This piece is the floor of a hand-pushed indoor tool trolley: it holds 20 kg of tools itself and joins the body to four castors, 100 kg in all. Measured from its centre, the castors sit at ±233 mm lengthwise and ±140 mm across, each with four M6 bolts on a 60 mm square, put in from below; two stiffening channels, 92 mm wide, 366 mm long and 8.5 mm deep, lie against its underside over the castor pairs and should not show from the side. The body's outside faces stand at ±313.5 and ±191 mm, and its feet rest on the floor as ledges reaching inward 35 mm at the ends and at least 31 mm at front and back; the front and back feet, and the filler plates that lie on the floor at its corners, have 12 mm clearance holes over the eight bolts nearest the front and back; 3,000 are needed a year.

The floor has to offer laps for the body and threads for sixteen bolts driven from below.

I use DC01 sheet, 1.21 mm thick, laser cut, folded down on four sides and powder coated with the body. At 588 x 372 mm it stays inside the body's faces, yet the end ledges still lap it by 15.5 mm for spot welds.

The rim is 10 mm high. It stiffens the edges and hides the 8.5 mm channels, which fit between the front and back rims with about 1.8 mm to spare at each end. The corners stay open, so each side is a plain fold and needs no die of its own.

The sixteen holes are 8.7 mm, for clinched M6 nuts pressed in from above. The bolts then pull each nut against the sheet.

The model, in CadQuery:

```python
"""Base, modelled upside down: the floor's upper face lies on z = 0, and the rim points to +z."""

import cadquery as cq

STOUT = 1.21
BASE_L, BASE_W, BASE_H = 588, 372, 10
CORNER_GAP = 0.3
CASTOR_X = 233
CASTOR_Y = 140
CASTOR_HOLES = (60, 60)
M6_CLINCH = 8.7


def channel(plane, width, height, t, length):
    """A folded channel, centred on the plane of its section. The outside bend radius is 2 t."""
    u = width / 2
    return (
        cq.Workplane(plane)
        .moveTo(-u, height)
        .lineTo(-u, 2 * t)
        .tangentArcPoint((-u + 2 * t, 0), relative=False)
        .lineTo(u - 2 * t, 0)
        .tangentArcPoint((u, 2 * t), relative=False)
        .lineTo(u, height)
        .lineTo(u - t, height)
        .lineTo(u - t, 2 * t)
        .tangentArcPoint((u - 2 * t, t), relative=False)
        .lineTo(-u + 2 * t, t)
        .tangentArcPoint((-u + t, 2 * t), relative=False)
        .lineTo(-u + t, height)
        .close()
        .extrude(length / 2, both=True)
    )


def flange_length(outside, t, gap=CORNER_GAP):
    return outside - 4 * t - 2 * gap


def tray(length, width, height, t, gap=CORNER_GAP):
    """A tray with open corners, from its sections in XZ and YZ."""
    return (
        cq.Workplane("XY")
        .rect(length - 4 * t, width - 4 * t)
        .extrude(t)
        .union(channel("XZ", length, height, t, flange_length(width, t, gap)))
        .union(channel("YZ", width, height, t, flange_length(length, t, gap)))
    )


castor_holes = [
    (x + dx, y + dy)
    for x in (-CASTOR_X, CASTOR_X)
    for y in (-CASTOR_Y, CASTOR_Y)
    for dx in (-CASTOR_HOLES[0] / 2, CASTOR_HOLES[0] / 2)
    for dy in (-CASTOR_HOLES[1] / 2, CASTOR_HOLES[1] / 2)
]

result = (
    tray(BASE_L, BASE_W, BASE_H, STOUT)
    .faces("<Z")
    .workplane(origin=(0, 0, 0))
    .pushPoints(castor_holes)
    .hole(M6_CLINCH)
)
```
